- Hinged front of a three-pole fuse switch; swings three fuses into live jaws and lifts off for changing them. 20,000 a year.
- Datum: X from the middle, Y from the lower edge, Z forward from the busbars.
- Base: 249.4 mm wide, rim Z 92. Hinge seats: bore 10.4, X ±111 to ±114, Y 28, Z 63, open upward past a lip 3.45 mm behind the axis. At 60° open the carrier stops on the end wall, Y 7 to 11, and lifts out. Each side wall has an opening for a detent, 6 mm along Y and 4 mm along Z, at Y 163, Z 82.
- Bottom cover: its apron, X ±110, reaches up to Y 38 and forward to Z 98; the open carrier must clear it.
- Fuses: X 0, ±81; lug heads 10 to 11 mm high from Z 98, near Y 105.75 and 170.25, with a gap of 59.5 to 64.5 between them. Each blade resists with 100 N.
- Spring holders, 33.4 x 16 mm, drop in there from the front, tabs at Z 126.
- Window, 199.4 mm wide, Y 53 to 215, covers them.
- Lock slider and fuse catches screw on behind.
- Voltage taps, 12 mm wide, drop in between the legs of the six holders. Their leads, 1.65 mm thick, run behind this part, then forward through it and the window to the fuse monitor.
- Fuse monitor: sits on the window, held from behind by two 2.9 mm tapping screws at X -27, Y 168 and X 27, Y 106.
- Hand: up to 300 N, 245 mm from the hinge.

A hand pulls on this part while it holds live fuses, so it is a moulded shell of PA6-GF30 V0, with main walls of 2.5 mm. The grip is a bar across the top. Fingers enter a recess 157 mm wide and 30 mm high and find at least 22 mm of room behind the bar.

Two arms, 4 mm thick, carry 10 mm journals. Each journal has one flat, 3 mm from its axis, which faces the lip at 60° and then clears it by 0.45 mm. Well short of that angle the journal catches. Shoulders beside the arms meet the base's end wall at that same angle, so the open stop is also the place to lift off.

Ribs 4.4 mm wide push the fuses home by their lugs. They end at Z 109.2, so heads 11 mm high still fit. Only the lower lug rests on a step, and the upper one may lie where the fuse's own spacing puts it.

The part in build123d (millimetres):

```python
"""Carrier."""

from functools import cache
from math import cos, radians, sin, tan
from build123d import *

HALF, HEIGHT, DEPTH = 124.7, 306, 192.7
WALL, DRAFT, PLAY = 2.5, 0.5, 0.3
ROOT, SHUT_OFF = 1, 3  # radius of the mouldings' inside corners, and draft of openings where the mould shuts on itself
MID, PITCH = 138, 81
POLES = (-PITCH, 0, PITCH)
SIDES = (-1, 1)
BLADE_Z = 38
LUG_GAP = 62
LUG_T = 2.5
LUG_Z, LUG_ROOM = BLADE_Z + 60, (4.3, 11.2)  # the seats take lugs 59.5 to 64.5 apart, up to 4 thick and 11 high
LUGS = [MID + s * (LUG_GAP + LUG_T) / 2 for s in SIDES]
BASE_Y = (7, 266)
FLOOR_Z = 14
RIM_Z = 92
SIDE_T = 2.7
HINGE_Y = 28
HINGE_Z = 63
OPEN = 60
JOURNAL = 10
FLAT = 3
SEAT_X = (111, 114)
ARM_X = (114.5, 118.5)
STOP_Y = 11
LEG_W = 6
DETENT_Y, DETENT_Z = 25, 82
APRON_Z = 98
CARRIER_Y, FRONT_Z, CHIN_Z, TRAY_Z, POCKET_Z = (48, 290), 138, 130, 127, 102.5
WINDOW_X = 100
WINDOW_Y = (53, 215)
POCKET_ROWS, RIB_X = ((72, 86), (118, 158), (188, WINDOW_Y[1])), 42.5
HUMPS = ((13.4, 110, 126, TRAY_Z), (10.7, 80, 95, TRAY_Z), (6.9, 60, 95, TRAY_Z), (12.4, 62, 96, 116), (15.5, 110, 123, 113))  # widened to be cored round catches and lugs
GRIP_X, GRIP_Y, GRIP_Z, GRIP_SLOTS, LIP_H = 78.5, (235, 265), 124, 33, 6
CLIP_H = 16
CLIP_Z = TRAY_Z - 1
HOLDER_X = 13.25
TAB_X = 16.7
HOLDER_END = -4.5
TAP_W = 12
TAP_Y = (-11, 12)
FORK_Y = 1
PUSHER = 4.4
SCREEN_X, SCREEN_Y, SCREEN_Z = PITCH + TAB_X + 0.1, (73, 205), 119
WINDOW_LEGS, WINDOW_CATCH = (80, 199), 109
CATCH_Y = 71
CATCH_Z = LUG_Z + LUG_ROOM[1]
CATCH_T = 2
BUTTON_Y = 91
LOCK_X, LOCK_Y, KNOB, LOCK_TRAVEL, LOCK_RECESS = 66, 223, 4.4, 4, (54.3, 68.7)
SEAL_Z, SEAL_HOLE = FRONT_Z + 1.5, 2
SLIDER_X, SLIDER_Y, SLIDER_Z, GUIDES_X = (46.4, 85.7), 225, (120.5, FRONT_Z - WALL - 0.15), (52.3, 76)
GUIDE_Z, FINGER_Z = SLIDER_Z[0] - 0.15, SLIDER_Z[1] - 7
NUB = 3
NUB_AT = (SLIDER_X[1] + 16, SLIDER_Y + 0.8)
FIXINGS = ((-27, 168), (27, 106))
WIRE_HOLES, WIRE_HOLE = [(x, 168) for x in (-35.5, 23, 31)] + [(x, 106) for x in (-31, -23, 35.5)], 5.5  # one for each tap
LEAD_CLIPS, LANE_Z, LEAD = [(x, 181.5) for x in (-55, 18, 55)] + [(x, 94) for x in (-55, -18, 55)], TRAY_Z - WALL - 2, 1.65  # one for each tap
CUT = Mode.SUBTRACT


def span(x0, x1, y0, y1, mode=Mode.ADD):
    """A rectangle between its edges."""
    with Locations(((x0 + x1) / 2, (y0 + y1) / 2)):
        Rectangle(abs(x1 - x0), abs(y1 - y0), mode=mode)


def prism(outline, z0, z1, mode=Mode.ADD, draft=DRAFT):
    """Extrudes an outline from z0 to z1, narrowing by the draft."""
    with BuildPart() as feature:
        extrude(outline, abs(z1 - z0), taper=draft)
    add((feature.part if z1 > z0 else feature.part.mirror(Plane.XY)).translate((0, 0, z0)), mode=mode)


def pad(x0, x1, y0, y1, z0, z1, mode=Mode.ADD, draft=DRAFT):
    """A rectangular rib or pocket."""
    with BuildSketch() as outline:
        span(x0, x1, y0, y1)
    prism(outline.sketch, z0, z1, mode, draft)


def boss(d, z0, z1, mode=Mode.ADD, draft=DRAFT):
    """A round boss or hole."""
    with BuildSketch() as outline:
        Circle(d / 2)
    prism(outline.sketch, z0, z1, mode, draft)


def rail(plane, corners, width, mode=Mode.ADD):
    """A section on a plane, extruded to both sides."""
    with BuildPart() as feature:
        with BuildSketch(plane):
            with BuildLine():
                Polyline(*corners, close=True)
            make_face()
        extrude(amount=width / 2, both=True)
    add(feature.part, mode=mode)


def inside_corners(part):
    """The edges at which two faces meet in a sharp inside corner."""
    seen, corners = {}, ShapeList()
    for face in part.faces():
        for edge in face.edges():
            normal = face.normal_at(edge @ 0.5)
            if normal.cross(seen.setdefault(edge, normal)).dot(edge % 0.5) < -0.5:
                corners.append(edge)
    return corners


def wall_x(z):
    """The inner face of the base's side wall."""
    return HALF - SIDE_T + (z - FLOOR_Z - WALL) * tan(radians(DRAFT))


@cache
def carrier_body(w):
    """The carrier's outside, set in by w."""
    (y0, y1), lean = CARRIER_Y, (FRONT_Z - RIM_Z) * tan(radians(DRAFT))
    with BuildPart() as body:
        with BuildSketch(Plane.YZ) as side:
            with BuildLine():
                Polyline((y0 + w + lean, CHIN_Z - w), (y0 + w, RIM_Z), (y1 - w, RIM_Z), (y1 - w - lean, FRONT_Z - w), (WINDOW_Y[1], FRONT_Z - w))
                TangentArc((WINDOW_Y[1], FRONT_Z - w), (y0 + w + lean, CHIN_Z - w), tangent=(-1, 0))
            make_face()
            fillet(side.vertices().sort_by_distance((y0, CHIN_Z))[0], 10 - w)
        extrude(amount=HALF, both=True)
        pad(w - HALF, HALF - w, 0, HEIGHT, RIM_Z, FRONT_Z, Mode.INTERSECT)
        fillet([e for e in body.edges() if abs(e.center().X) > 100 and e.center().Z > RIM_Z + 1 and e.center().Y < y1 - 9], 3.5 - w)
        # Window recess and the pockets between the holder rows; their floors are flat
        mouth = w + (FRONT_Z - TRAY_Z) * tan(radians(DRAFT))
        pad(-WINDOW_X - mouth, WINDOW_X + mouth, 0, WINDOW_Y[1] + mouth, FRONT_Z, TRAY_Z - w, CUT)
        for low, high in POCKET_ROWS:
            pad(-WINDOW_X - w, WINDOW_X + w, low - w, high + w, TRAY_Z, POCKET_Z - w, CUT)
        with Locations([(x, 0) for x in POLES]):
            for half, low, high, top in HUMPS:
                pad(w - half, half - w, low + w, high - w, POCKET_Z - w, top - w)
        for s in () if w else SIDES:
            pad(s * RIB_X - 1.5, s * RIB_X + 1.5, POCKET_ROWS[0][0] - 1, WINDOW_Y[1] + 1, POCKET_Z, TRAY_Z)
        with Locations([(x + s * 11.5, 0) for x in (-73, 0, 73) for s in SIDES]):
            pad(w - 7.5, 7.5 - w, 194 + w, WINDOW_Y[1] + 2 * w + 1, POCKET_Z - w, 119 - w)
        if w:
            fillet([min(body.edges(), key=lambda e: (e.center() - (s * WINDOW_X, WINDOW_Y[1], SCREEN_Z)).length) for s in SIDES], 2 * ROOT)
        for s in SIDES:  # grooves for the window's skirts
            pad(s * (SCREEN_X - PLAY - w), s * (WINDOW_X + w), *SCREEN_Y, TRAY_Z, SCREEN_Z - PLAY - w, CUT)
        # Finger recess: convex cheeks, and a convex slope down to a flat floor
        low, high, half = GRIP_Y[0] - w, GRIP_Y[1] + w, GRIP_X + w
        back = [(GRIP_Y[0] + 9 - w, 104 - w), (y1, 99 - w)]
        with BuildPart(mode=CUT) as recess:
            with BuildSketch(Plane.XZ):
                with BuildLine():
                    crest, brink = (114, FRONT_Z - w + 0.2), (half - 0.5, TRAY_Z - w * 0.8)
                    TangentArc(crest, brink, tangent=(-1, 0))
                    Polyline(brink, (half - 0.9, RIM_Z), (0, RIM_Z), (0, DEPTH), (crest[0], DEPTH), crest)
                make_face()
                mirror(about=Plane.YZ)
            extrude(amount=-HEIGHT)
            with BuildSketch(Plane.YZ) as floor:
                with BuildLine():
                    RadiusArc((low, FRONT_Z), back[0], 85)
                    Polyline(*back, (y1, 110), (high - 0.3, 110), (high, FRONT_Z), (low, FRONT_Z))
                make_face()
                fillet(floor.vertices().sort_by_distance(back[0])[0], 1.5 * ROOT + w)
            extrude(amount=HALF, both=True, mode=Mode.INTERSECT)
            if not w:
                fillet([e for e in recess.edges() if abs(e.center().X) > 1 and e.center().Y < back[0][0] + 1], ROOT)
        # Passage behind the grip
        with BuildPart(mode=CUT):
            rail(Plane.XY, [(-half, y1), (half, y1), (half - 0.3, high - 1), (0.3 - half, high - 1)], 2 * DEPTH)
            rail(Plane.YZ, [*back, (y1, GRIP_Z + 6 * w), (back[0][0], GRIP_Z + 6 * w - 0.5)], 2 * HALF, Mode.INTERSECT)
        if not w:
            with Locations([(x, y) for x in POLES for y in LUGS]):
                pad(-TAB_X - 0.2, TAB_X + 0.2, -CLIP_H / 2 - 0.2, CLIP_H / 2 + 0.2, TRAY_Z, CLIP_Z, CUT, 0)
                pad(-TAP_W / 2 - 0.2, TAP_W / 2 + 0.2, TAP_Y[0] - 0.2, 0, TRAY_Z, CLIP_Z, CUT, 0)
            with Locations([(x, 0) for x in POLES]):
                pad(-14, 14, 90, 92, TRAY_Z, CLIP_Z, CUT, 0)
                pad(-8, 8, 82.5, 87.5, TRAY_Z, CLIP_Z, CUT, 0)
                pad(-8, 8, 120.5, 123.5, TRAY_Z, CLIP_Z, CUT, 0)
            pad(*LOCK_RECESS, LOCK_Y - 3.3, LOCK_Y + 3.3, FRONT_Z, FRONT_Z - 1.2, CUT, 0)
    return body.part


def shut(y, z):
    """Where a point of the open carrier lies when it is shut."""
    y, z, turn = y - HINGE_Y, z - HINGE_Z, radians(OPEN)
    return HINGE_Y + y * cos(turn) + z * sin(turn), HINGE_Z + z * cos(turn) - y * sin(turn)


ARM_OUTLINE = [(HINGE_Y - 7, HINGE_Z + 5.5), (HINGE_Y + 3, HINGE_Z - 8.4), (CARRIER_Y[0], HINGE_Z - 1), (70, RIM_Z), (70, CHIN_Z), (56, CHIN_Z - 1), (51.5, 125),
               (CARRIER_Y[0] + 1, 115), (CARRIER_Y[0] + 1, RIM_Z), shut(STOP_Y, RIM_Z - 1), shut(STOP_Y, 85)]
SHOULDER = [shut(BASE_Y[0] + 0.5, RIM_Z), shut(STOP_Y - 0.3, RIM_Z), (CARRIER_Y[0] + 1, RIM_Z + 0.5), (CARRIER_Y[0] + 1, RIM_Z + 9)]
ARM_PARTING = Plane((0, *SHOULDER[0]), (1, 0, 0), (0, -cos(radians(SHUT_OFF)), sin(radians(SHUT_OFF))))  # the arms' draft turns here


def seal_pin(x):
    """The way of a sealing wire."""
    with BuildPart() as pin:
        with Locations(Plane.ZX.offset(WINDOW_Y[1])), Locations((SEAL_Z, x)):
            boss(SEAL_HOLE, 0, 110, draft=0)
    return pin.part


def carrier_notches():
    """Notches for the bottom cover's apron and the window's barbs."""
    with BuildPart() as notches:
        pad(-SEAT_X[0] - 0.4, SEAT_X[0] + 0.4, CARRIER_Y[0] - 1, CARRIER_Y[0] + 4, RIM_Z, APRON_Z + 4, draft=SHUT_OFF)
        with Locations([(s * (WINDOW_X + 1), y) for s in SIDES for y in WINDOW_LEGS]):
            pad(-2, 2, -LEG_W / 2 - 1, LEG_W / 2 + 1, POCKET_Z - WALL, WINDOW_CATCH + 0.1, draft=SHUT_OFF)
    return notches.part


@cache
def make_carrier():
    y0, y1 = CARRIER_Y
    inner = TRAY_Z - WALL
    with BuildPart() as carrier:
        add(carrier_body(0))
        add(carrier_body(WALL), mode=CUT)
        pad(-122, 122, y1 - WALL, y1 + LIP_H, RIM_Z, RIM_Z + WALL, draft=0)
        # The holders' shallow seats and the grip's small steps stay square
        corners = inside_corners(carrier.part).filter_by_position(Axis.Z, RIM_Z + 2, FRONT_Z - 2)
        fillet([e for e in corners if abs(e.center().Z - CLIP_Z) > 1.2 and not GRIP_Y[0] < e.center().Y < GRIP_Y[1] + 2], ROOT)
        add(carrier_notches(), mode=CUT)
        # Core slots of the grip
        with BuildPart(mode=Mode.PRIVATE) as slots:
            with GridLocations(4.7, 0, GRIP_SLOTS, 1):
                pad(-1.45, 1.45, GRIP_Z + 2, FRONT_Z - 2.2, -y1, -GRIP_Y[1] - WALL)
            fillet(slots.edges().filter_by(Axis.Y).group_by(Axis.Z)[-1], ROOT)
        add(slots.part.rotate(Axis.X, 90), mode=CUT)
        # Hinge arms: the shoulders beside them are the open stop, and only there does a journal's flat pass the lip of its seat
        with BuildPart(mode=Mode.PRIVATE) as arm:
            with BuildSketch(Plane.YZ.offset(ARM_X[0] - 1)):
                with Locations((HINGE_Y, HINGE_Z)):
                    Circle(9)
                Polygon(*ARM_OUTLINE, align=None)
            extrude(amount=6)
            with BuildPart(mode=Mode.INTERSECT):
                for z in (FLOOR_Z, FRONT_Z):
                    pad(ARM_X[0] - 0.2, ARM_X[1] + 0.2, 0, y0, HINGE_Z, z)
                split(bisect_by=ARM_PARTING)
                pad(ARM_X[0] - 0.25, ARM_X[1] + 0.25, SHOULDER[0][0] - 4, MID, FRONT_Z, 50)
            for x0, x1 in ((SEAT_X[0] + 0.5, ARM_X[0] - 0.5), (ARM_X[1] + 1, HALF - 0.7)):
                with BuildPart():
                    rail(Plane.YZ, SHOULDER, 2 * HALF)
                    pad(x0, x1, 0, MID, RIM_Z, FRONT_Z, Mode.INTERSECT)
            with BuildSketch(Plane.YZ.offset(SEAT_X[0])):
                with Locations(Pos(HINGE_Y, HINGE_Z) * Rot(Z=-OPEN)):
                    Circle(JOURNAL / 2)
                    span(-JOURNAL, JOURNAL, -JOURNAL, -FLAT, CUT)
            extrude(amount=6)
            with BuildSketch(Plane.YZ.offset(ARM_X[1] + 1)):
                with Locations((HINGE_Y, HINGE_Z)):
                    Circle(1.7)
            extrude(amount=-7, mode=CUT)
            mirror(about=Plane.YZ)
        add(arm.part)
        # Detents that click into the base's side walls
        x = wall_x(DETENT_Z) - 0.1
        with Locations(Pos(0, MID + DETENT_Y), Pos(0, MID + DETENT_Y) * Rot(Z=180)):
            pad(x - 1.8, x + 1, -2.5, 2.5, CHIN_Z + 5, RIM_Z)
            rail(Plane.XZ, [(x - 1.4, RIM_Z), (x, RIM_Z), (x, DETENT_Z + 2.1), (x + 0.7, DETENT_Z + 1.2), (x, DETENT_Z - 1.5), (x - 1.2, DETENT_Z - 1.5)], 4.2)
        # Flutes and finger pads on the sides
        with BuildPart(mode=CUT):
            with BuildSketch(Plane.YZ.offset(HALF)):
                for low, high in ((54, 107), (121, 252), (266, 286)):
                    with Locations([(0, 101 + 10.5 * k) for k in range(3)]):
                        span(low, high, -3, 3)
                with Locations((114, 113), (259, 113)), GridLocations(0, 9, 1, 4):
                    Rectangle(5.5, 6.5)
            extrude(amount=-1)
            mirror(about=Plane.YZ)
        # Openings for the holders; clips and bosses
        with Locations([(x, y) for x in POLES for y in LUGS]):
            pad(-HOLDER_X - 1.9, HOLDER_X + 1.9, -CLIP_H / 2 - 0.2, CLIP_H / 2 + 0.2, CLIP_Z, SCREEN_Z - 3, CUT, 0)
            pad(-TAP_W / 2 - PLAY, TAP_W / 2 + PLAY, 0, TAP_Y[1] + 1, TRAY_Z, inner, CUT, 0)
        # Ribs push the fuses home by their lugs, and a step locates the lower lug alone
        with Locations([(x, LUGS[0]) for x in POLES]):
            pad(-PUSHER / 2, PUSHER / 2, HOLDER_END + 0.2, 0.15 - LUG_T / 2, CLIP_Z, LUG_Z + 5)
        for y, reach in zip(LUGS, (124.5, 186.5)):
            with Locations([(x, y) for x in POLES]):
                pad(-PUSHER / 2, PUSHER / 2, HOLDER_END + 0.2, reach - y, CLIP_Z, CATCH_Z)
                pad(-PUSHER / 2, PUSHER / 2, FORK_Y + 0.2, TAP_Y[1] + 1, CLIP_Z, TRAY_Z, draft=0)
        with Locations(FIXINGS):
            boss(3.2, TRAY_Z, inner, CUT, 0)
        with Locations(WIRE_HOLES):
            boss(WIRE_HOLE, TRAY_Z, inner, CUT, 0)
        with Locations(LEAD_CLIPS):
            pad(-1.1, 1.1, -2.6, 2.6, inner, LANE_Z - 2)
            pad(-2, 2, 0.1 - LEAD / 2, LEAD / 2 - 0.1, LANE_Z - 2, LANE_Z + LEAD / 2, CUT, 0)
        with Locations([(x, CATCH_Y) for x in POLES]):
            boss(6, inner, CATCH_Z + CATCH_T)
            boss(2.4, CATCH_Z + CATCH_T, inner, CUT, 0)
        with Locations([(x, BUTTON_Y) for x in POLES]):  # stops behind the catches' buttons
            boss(4, CLIP_Z - 0.5, CATCH_Z + CATCH_T + 1.8)
        # Lock: slot for the knob, and an eye that lines up with the locked knob's for a sealing wire
        with Locations((LOCK_X - LOCK_TRAVEL, LOCK_Y)):
            pad(-KNOB / 2 - 0.1, KNOB / 2 + LOCK_TRAVEL + 0.1, -KNOB / 2 - PLAY, KNOB / 2 + PLAY, FRONT_Z, FRONT_Z - WALL, CUT, 0)
            pad(-KNOB / 2, KNOB / 2, -KNOB / 2 - WALL, -KNOB / 2 - 0.5, FRONT_Z - 1.2, SEAL_Z + KNOB / 2)
        add(seal_pin(LOCK_X - LOCK_TRAVEL), mode=CUT)
        with Locations([(x, SLIDER_Y) for x in GUIDES_X]):  # guide posts
            boss(6, FRONT_Z - WALL, GUIDE_Z)
            boss(2.5, GUIDE_Z, FRONT_Z - WALL, CUT)
        with Locations((NUB_AT[0] - LOCK_TRAVEL / 2, NUB_AT[1] + 2.25)):  # the slider's finger clicks past this pin
            boss(NUB, FRONT_Z - WALL, FINGER_Z)
    return carrier.part


result = make_carrier()
```
